- Carries the lamps under a translucent disc on a robot's top: a 7 x 7 matrix at 4.5 mm without its corners, and a ring of 16 at radius 23.5. Lamps are 2 mm square.
- 250 a year, indoors.
- Datum: the disc's axis.
- It stands on the main board below, on two strips of three 0.64 mm square pins, 2.54 mm apart along y, centred at x = ±17.5. The strips hold it 2 mm up and bring supply and data.
- The disc above is turned into place first. It has three keys, 120° apart with one on the +x axis, each 6 mm wide from radius 26.6 to 28.7. They hang down past this board, which must stop the disc from turning back.
- Posts nearby leave a clear radius of 32 mm.

Besides carrying lamps, this board is the disc's lock. I make it a round plate of 1 mm FR4, 56 mm across, from a board maker. The ring lamps reach to about radius 24.5, so there is a margin outside them for the lock.

Three notches in the rim take the disc's keys. They are 6.6 mm wide, so there is 0.3 mm on each side, enough to drop on without a search and too little to see the disc turn. Their floor lies at radius 26.3, 0.3 mm inside the keys. That leaves about 1.2 mm of each key against the notch's flanks, and 1.8 mm of board between a notch and the ring lamps. The inner corners are rounded to 0.5 mm.

Six 1 mm holes take the pins of the two strips. Soldered there, 35 mm apart, they carry the board without screws and hold it against a twist of the disc.

CAD program (CadQuery, mm):

```python
"""Light board."""

import cadquery as cq

DISC_Y = -47
DISC_LUGS = 3
DISC_LUG = (1.2, 6, 1.3)
DISC_KEY_R, DISC_KEY_PLAY = 26.6, 0.3  # each lug reaches down into a notch of the light board, so that the disc can't turn back
THIN_BOARD_T = 1
MAIN_W = 56
HEADER_PITCH = 2.54
HEADER_HOLE = 1
LIGHT_HEADERS = [(side * 17.5, DISC_Y, 90 + 90 * side) for side in (-1, 1)]  # half a turn apart, so that supply meets supply whichever way round the light board is put on


def pin_row(pitch, ways):
    return [((k - (ways - 1) / 2) * pitch, 0) for k in range(ways)]


HEADER_PINS = [(0, y) for y, _ in pin_row(HEADER_PITCH, 3)]

notch = (
    cq.Workplane("XY")
    .box(DISC_LUG[1], DISC_LUG[1] + 2 * DISC_KEY_PLAY, THIN_BOARD_T, centered=(False, True, False))
    .edges("|Z")
    .fillet(0.5)
    .translate((DISC_KEY_R - DISC_KEY_PLAY, 0, 0))
)

board = cq.Workplane("XY").circle(MAIN_W / 2).extrude(THIN_BOARD_T)
for k in range(DISC_LUGS):
    board = board.cut(notch.rotate((0, 0, 0), (0, 0, 1), k * 360 / DISC_LUGS))

board = (
    board.faces(">Z")
    .workplane(origin=(0, 0, 0))
    .pushPoints([(x + px, y - DISC_Y + py) for x, y, _ in LIGHT_HEADERS for px, py in HEADER_PINS])
    .hole(HEADER_HOLE)
)

result = board
```
